- Fixed bracket of an over-centre latch that pulls a cabinet door against its seal. Its lever turns on it. 6,000 a year.
- Datum: the cabinet's flat side, directly under the lever's pin; x rearward, z outward.
- Pin: 2.5 mm, across the latch at z = 9, fixed in the lever.
- Lever: a channel 22.6 mm wide inside that straddles the bracket. Its web sweeps round 4.3 mm from the pin's axis.
- Shut: a 2.5 mm rivet through the lever must be stopped at x = 11.3, z = 4.9.
- Raised 100°: the web's end must be stopped at z = 5.5, between x = -5.5 and -4.3.
- Two M3 button-head screws, heads 5.7 mm across, at x = 5, 11 mm apart.
- The cabinet's front edge is at x = -14.
- Forward pull: 45 N shut; up to 89 x 3.9 / 3 = 116 N while one latch draws the door alone.
- Wiped with water and mild detergent.

The bracket must hold a pin 9 mm off the cabinet's side and stop the lever at both ends of its travel. A channel stamped and bent from 1.2 mm stainless 304 does both, and stands wiping without plating.

It is 22 mm wide, which leaves the lever 0.3 mm a side. Each flange rises to an ear with a 2.7 mm hole for the pin. The ears' corners are rounded to 3 mm; left square, they would reach 4.5 mm from the pin and foul the lever's web at 4.3 mm.

The flanges' edges are the stops: 3.65 mm high behind the ears for the rivet, and 5.5 mm in front for the raised lever.

At 116 N an ear, 6.4 mm wide, sees 58 x 3.5 / 8.2 = 25 MPa at its root. The pull also tips the bracket about its front edge. That edge lies 17 mm ahead of the screws, so they share 116 x 9 / 17 = 61 N.

The screw holes end 1.4 mm from the bends, so they are drilled after forming.

CAD program (OpenSCAD, mm):

```openscad
// Latch base. Origin on the seat, under the lever's pin.

$fn = 96;
eps = 0.01;

SCREW_HOLE = 3.4;
SHEET = 1.2;
BEND_R = 1.2;
BEND_OUT = SHEET + BEND_R;
BASE_W = 22;
PIVOT_H = 9;
CRANK = 12;
PAST_CENTRE = 20;
LATCH_PIN = 2.5;
LATCH_HOLE = 2.7;
LATCH_PITCH = 11;
BASE_SCREW = 5;
RIVET_H = PIVOT_H - CRANK * sin(PAST_CENTRE);
STOP_H = RIVET_H - LATCH_PIN / 2;  // the rivet lands on the base's flanges
LEVER_X = [-3.5, 20.5];
RAISED_H = PIVOT_H + LEVER_X[0];
EAR = 3.2;
BASE_X = [-12, 15];
BASE_SIDE = [[BASE_X[0], RAISED_H, 1], [-EAR, RAISED_H, 1], [-EAR, PIVOT_H + EAR, 3], [EAR, PIVOT_H + EAR, 3],
             [EAR, STOP_H, 1], [BASE_X[1], STOP_H, 1]];

function xy(p) = [p[0], p[1]];
function unit(v) = v / norm(v);

// Arc of radius r in the square corner p, from the edge along a to the edge along b.
function corner_arc(p, a, b, r) =
    r == 0 ? [p] : [for (i = [0 : $fn / 4])
        let (t = 360 * i / $fn) p + r * (a + b - b * cos(t) - a * sin(t))];

// Polygon with square corners (x, y, radius).
module rounded_polygon(corners) {
    n = len(corners);
    polygon([for (i = [0 : n - 1])
        let (p = xy(corners[i]),
             a = unit(xy(corners[(i + n - 1) % n]) - p),
             b = unit(xy(corners[(i + 1) % n]) - p))
        each corner_arc(p, a, b, corners[i][2])]);
}

module rounded_rectangle(width, height, r) {
    offset(r = r) square([width - 2 * r, height - 2 * r], center = true);
}

// Sheet bent to a U: its web's outer face at z = 0, its flanges cut to the side view, with holes (x, z, d).
module channel(width, side, holes) {
    corners = concat([[side[0][0], 0, 0]], side, [[side[len(side) - 1][0], 0, 0]]);
    intersection() {
        rotate([90, 0, 90])
            linear_extrude(4 * width, center = true)
                translate([0, width])
                    difference() {
                        rounded_rectangle(width, 2 * width, BEND_OUT);
                        rounded_rectangle(width - 2 * SHEET, 2 * (width - SHEET), BEND_R);
                    }
        rotate([90, 0, 0])
            linear_extrude(2 * width, center = true)
                difference() {
                    rounded_polygon(corners);
                    for (h = holes)
                        translate([h[0], h[1]]) circle(d = h[2]);
                }
    }
}

difference() {
    channel(BASE_W, BASE_SIDE, [[0, PIVOT_H, LATCH_HOLE]]);
    for (s = [-1, 1])
        translate([BASE_SCREW, s * LATCH_PITCH / 2, -eps])
            cylinder(d = SCREW_HOLE, h = SHEET + 2 * eps);
}
```
